- Joins the end of a ceiling beam to the side of a cabinet frame. The beam carries a robot arm.
- Datum: middle of the beam's underside at its end.
- Beam: steel tube 30 wide, 50 high, 4 wall, square to the frame's side. It is sawn to end 8 short of the frame's face.
- Frame: a steel tube rail with a vertical face from 7 below the datum to 23 above it, its corners rounded 5. At the two rear places the rail ends 5 to one side of the beam's middle, and a post continues flush with it, to the same height.
- Worst load at one beam end: 340 N vertical, with 66 N m of bending if the joint is rigid.
- Free room beside the beam: 30 each way from its middle.
- Below: a ceiling sheet, 1.5 thick, is screwed on later, flat against the beam's underside. Its edge stands 4 off the frame, which may come out 3 either way.
- 160 a year.

The beam stands 27 mm higher than the rail that must hold it, so its upper half has nothing to be welded to. A piece of 50 × 8 mm flat bar, sawn 56 mm long, bridges that step.

The bending pulls at the beam's top wall with 66 / 0.046 = 1,430 N, about 25 mm above the rail's top. In a 50 × 8 mm section that is 1,430 × 25 / 533 = 67 MPa. A 5 mm bar would see 172 MPa, too much beside a weld in S235.

The width leaves 10 mm each side of the beam for a fillet, and the top stands 6 mm over it. The foot is level with the beam's underside, which leaves 2 mm of flat rail and its rounded corner below for the weld. The ceiling sheet passes close under the plate. So the weld under the beam is ground flush, and the foot's fillet keeps to a 3 mm leg, 1 mm short of the sheet's edge. The beam's bottom wall is first bevelled 3 mm deep, for it pulls too: an arm that reaches out beyond one beam lifts the other. Over half the beam's width, even 1,430 N is then 1,430 / (15 × 3) = 32 MPa in that weld. Where the frame comes out narrower, the sheet is filed to clear it. At the rear the plate laps 20 mm onto the post and ties both members. It is coated with the frame.

CAD program (FreeCAD, mm):

```python
"""Beam end plate. It is welded all round to its beam, and then along its foot, its sides and the rail's top to the frame; the rear ones span rail and post.
The origin is the middle of the foot, halfway through the thickness: 4 from the datum at the beam's end, towards the frame. x runs along the beam, z up."""

import FreeCAD as App
import Part
from FreeCAD import Vector

END_PLATE_W = 50
END_PLATE_H = 56
END_PLATE_T = 8

end = Part.makeBox(END_PLATE_T, END_PLATE_W, END_PLATE_H, Vector(-END_PLATE_T / 2, -END_PLATE_W / 2, 0))

result = end
Part.show(result)
```
